- An engine's belt guard has an opening for the battery-charging alternator, which swings to tighten its belt. This part closes what the alternator leaves open. 300 a year.
- Datum: the alternator's axis with a new belt. The opening reaches from 207 mm on the engine's side to 119 mm on the outer side, and 132 mm up and down. The gear case closes it from 207 to about 115 mm, except at a pocket for the bolt of the alternator's strap. The pocket is 60 mm across and 20 mm deep, its middle lies 92 mm toward the engine and 133 mm above the axis, and it is open at the case's upper edge.
- The alternator's body is 160 mm in diameter. M12 bolts hold its two ears, 108 mm above and below the axis, on a line that leans 5 degrees outward at the top.
- It swings up to 16 degrees outward about the lower bolt as the belt stretches.
- The belt guard stands 8 mm in front of the ears; the pulley turns 57 mm in front of them.
- Gaps toward the belts may be 8 mm at most.
- Engine vibration, and a hand leaning on it.

A fixed cover would need a hole as large as the alternator's whole swing. I let the cover swing with the alternator instead, so its hole need only fit the body.

It is a flat plate of 2 mm DC01, laser cut and powder coated black. The bore is 161 mm, half a millimetre clear of the body all round. Two 13.5 mm holes take the bolts that hold the ears anyway, so the guard needs no fasteners of its own.

The plate is 330 × 320 mm with 60 mm corners. With a new belt it laps the opening by 16 mm on the outer side and by 28 mm above and below. On the engine's side it reaches 195 mm from the axis, well over the gear case. The full swing needs that reserve. At 16 degrees outward the pocket in the gear case reaches 185 mm from the axis, measured along the plate. An edge at 160 mm would bare up to 25 mm of the pocket, and leave a way of about 15 mm to the belts, where 8 mm are allowed. At 195 mm the plate still laps the pocket by 10 mm at full swing.

On the ears' front faces, the 2 mm plate leaves 6 mm to the belt guard. At rest that is below the 8 mm allowed; how far the gap changes as the engine shakes is to be tested.

The part in CadQuery (millimetres):

```python
"""Charger guard. It swings with the charging alternator, and covers the opening for it in the belt guard.

x runs forward along the alternator's axis from the face of the engine's flywheel housing, so the ears' front faces lie at x = 1365. y points outward from the engine, and z up.
"""

import math
import cadquery as cq

CLEAR = {4: 4.5, 5: 5.5, 6: 6.6, 8: 9, 10: 11, 12: 13.5, 16: 17.5}
SHEET = 2
CASE_FACE = 1365
CHARGE_EAR_R = 108
CHARGE_EAR_ANGLE = 85
CHARGER_GUARD = ((-195, 135), (-160, 160), 60)  # at full swing it still covers the pocket for the strap's bolt
CHARGER_GUARD_BORE = 161
SIDES = (-1, 1)


def polar(radius, angle):
    return (radius * math.cos(math.radians(angle)), radius * math.sin(math.radians(angle)))


CHARGE_HOLES = [polar(k * CHARGE_EAR_R, CHARGE_EAR_ANGLE) for k in SIDES]

(y0, y1), (z0, z1), corner = CHARGER_GUARD
face = cq.Workplane("YZ", origin=(CASE_FACE, 0, 0))

guard = (
    face.center((y0 + y1) / 2, (z0 + z1) / 2)
    .rect(y1 - y0, z1 - z0)
    .extrude(SHEET)
    .edges("|X")
    .fillet(corner)
)
bore = cq.Workplane("YZ", origin=(CASE_FACE, 0, 0)).circle(CHARGER_GUARD_BORE / 2).extrude(SHEET)
ear_holes = (
    cq.Workplane("YZ", origin=(CASE_FACE, 0, 0))
    .pushPoints(CHARGE_HOLES)
    .circle(CLEAR[12] / 2)
    .extrude(SHEET)
)

result = guard.cut(bore).cut(ear_holes)
```
